Two fans hang under the top of an equipment cabinet and blow warm air out through it. The part to design carries them and their electrics as one unit that can be taken down for service. Datum: the top's underside, midway between its two outlets.

- Outlets 166 mm apart across the cabinet. Foam rings 6 mm thick, bonded round them, must be squeezed by about a third.
- Fans 120 mm square and 38 mm high, 5 mm flanges, M4 holes 105 mm apart, hub 52 mm across; 0.53 kg each.
- Four M4 threads in the top at ±175 mm across and ±80 mm front to back.
- Equipment begins 53 mm below the top.
- Snap-in parts, reached from the front: switch 19.2 × 13, mains inlet 27.4 × 19.8, fuse holder 13 × 13 mm; up to 32 mm deep with their tabs.
- A thermostat, 16 mm across with screws 24 mm apart, in the incoming air.
- No finger may reach the fans.
- 1,500 a year.

Height comes first: 1.2 mm of floor, 38 mm of fan and 4 mm of squeezed foam make 43.2 mm. That leaves 9.9 mm of air space above the equipment.

The tray is an open box, 330 × 220 mm, in 1.2 mm DC01. Its sides turn out at the top into 18 mm ears, which screw flat against the cabinet. Their holes are 5.3 mm for M4, as four bends lie between them.

Under each fan, four rings of slots pass the air. The slots are 6 mm wide, too narrow for a finger, and open about 60 cm² per fan. The middle stays solid, since the hub blocks it anyway.

The fans leave about 49 mm behind the front wall, enough for the 32 mm deep fittings and their wires. The thermostat sits in the floor, in the rising air. A side hole lets the earth wire out.

Curved slots and many cut-outs suit a laser; a press brake folds the box, and powder follows once its earth stud is welded on.

The part in CadQuery (millimetres):

```python
"""Fan tray. Origin on the middle of its underside."""

from math import cos, pi, sin
import cadquery as cq

T = 1.2  # skins, bent to an inside radius of one thickness
BEND = 2 * T
SEAM = 0.2  # the front and rear walls end this far short of the cabinet's top
COAT = 0.2  # what powder takes from a cut-out
FAN_H = 38
FAN_HOLES = 105
FAN_PITCH = 166
FAN_GAP = 4
TRAY_W = 330
TRAY_D = 220
TRAY_EAR = 18
TRAY_H = T + FAN_H + FAN_GAP
TRAY_SCREWS = (TRAY_W + 20, 160)
GRILLE_R, GRILLE_SLOT, GRILLE_SPOKE = (31, 39, 47, 55), 6, 3
SWITCH_CUT, SWITCH_AT = (19.2, 13), (0, 11.5)
INLET_CUT, INLET_AT, FUSE_CUT, FUSE_AT = (27.4, 19.8), (50, 27.5), (13, 13), (0, 30)  # in the front wall, from the middle of its lower edge
STAT_AT = (-50, -85)
STAT_HOLES = 24
LEAD_HOLE = 8
LEAD_AT = (92, 20)
M3_CLEAR = 3.4
M4_CLEAR = 4.5
M4_LOOSE = 5.3


def channel(plane, width, height, length):
    x = width / 2
    return (
        cq.Workplane(plane)
        .lineTo(x - BEND, 0)
        .tangentArcPoint((BEND, BEND))
        .lineTo(x, height)
        .lineTo(x - T, height)
        .lineTo(x - T, BEND)
        .tangentArcPoint((-T, -T))
        .lineTo(0, T)
        .mirrorY()
        .extrude(length / 2, both=True)
    )


def hat(plane, width, height, brim, length):
    x = width / 2
    return (
        cq.Workplane(plane)
        .lineTo(x - BEND, 0)
        .tangentArcPoint((BEND, BEND))
        .lineTo(x, height - BEND)
        .tangentArcPoint((T, T))
        .lineTo(x + brim, height - T)
        .lineTo(x + brim, height)
        .lineTo(x + T, height)
        .tangentArcPoint((-BEND, -BEND))
        .lineTo(x - T, BEND)
        .tangentArcPoint((-T, -T))
        .lineTo(0, T)
        .mirrorY()
        .extrude(length / 2, both=True)
    )


def grille():
    """Rings of slots, too narrow for a finger."""
    slots = cq.Workplane()
    for r in GRILLE_R:
        a = pi / 4 - (GRILLE_SLOT + GRILLE_SPOKE) / r / 2
        inner, outer = r - GRILLE_SLOT / 2, r + GRILLE_SLOT / 2
        slot = (
            cq.Workplane()
            .moveTo(inner * cos(a), -inner * sin(a))
            .threePointArc((inner, 0), (inner * cos(a), inner * sin(a)))
            .tangentArcPoint((outer * cos(a), outer * sin(a)), relative=False)
            .threePointArc((outer, 0), (outer * cos(a), -outer * sin(a)))
            .tangentArcPoint((inner * cos(a), -inner * sin(a)), relative=False)
            .close()
            .extrude(T)
        )
        for angle in range(0, 360, 90):
            slots.add(slot.rotate((0, 0, 0), (0, 0, 1), angle))
    return slots


box = hat("XZ", TRAY_W, TRAY_H, TRAY_EAR, TRAY_D - 2 * BEND).union(
    channel("YZ", TRAY_D, TRAY_H - SEAM, TRAY_W - 2 * BEND)
)

for x in (-FAN_PITCH / 2, FAN_PITCH / 2):
    box = box.cut(grille().translate((x, 0, 0)))
    box = box.cut(
        cq.Workplane(origin=(x, 0, 0))
        .rarray(FAN_HOLES, FAN_HOLES, 2, 2)
        .circle(M4_CLEAR / 2)
        .extrude(T)
    )

box = box.cut(
    cq.Workplane()
    .rarray(*TRAY_SCREWS, 2, 2)
    .circle(M4_LOOSE / 2)
    .extrude(TRAY_H)
)
box = box.cut(
    cq.Workplane(origin=(*STAT_AT, 0))
    .circle(16.5 / 2)
    .extrude(T)
    .pushPoints([(-STAT_HOLES / 2, 0), (STAT_HOLES / 2, 0)])
    .circle(M3_CLEAR / 2)
    .extrude(T)
)

for (x, z), (w, h) in ((SWITCH_AT, SWITCH_CUT), (INLET_AT, INLET_CUT), (FUSE_AT, FUSE_CUT)):
    box = box.cut(cq.Workplane(origin=(x, -TRAY_D / 2, z)).box(w + COAT, BEND, h + COAT))

box = box.cut(
    cq.Workplane("YZ", origin=(TRAY_W / 2, *LEAD_AT))
    .circle(LEAD_HOLE / 2)
    .extrude(BEND / 2, both=True)
)

result = box
```
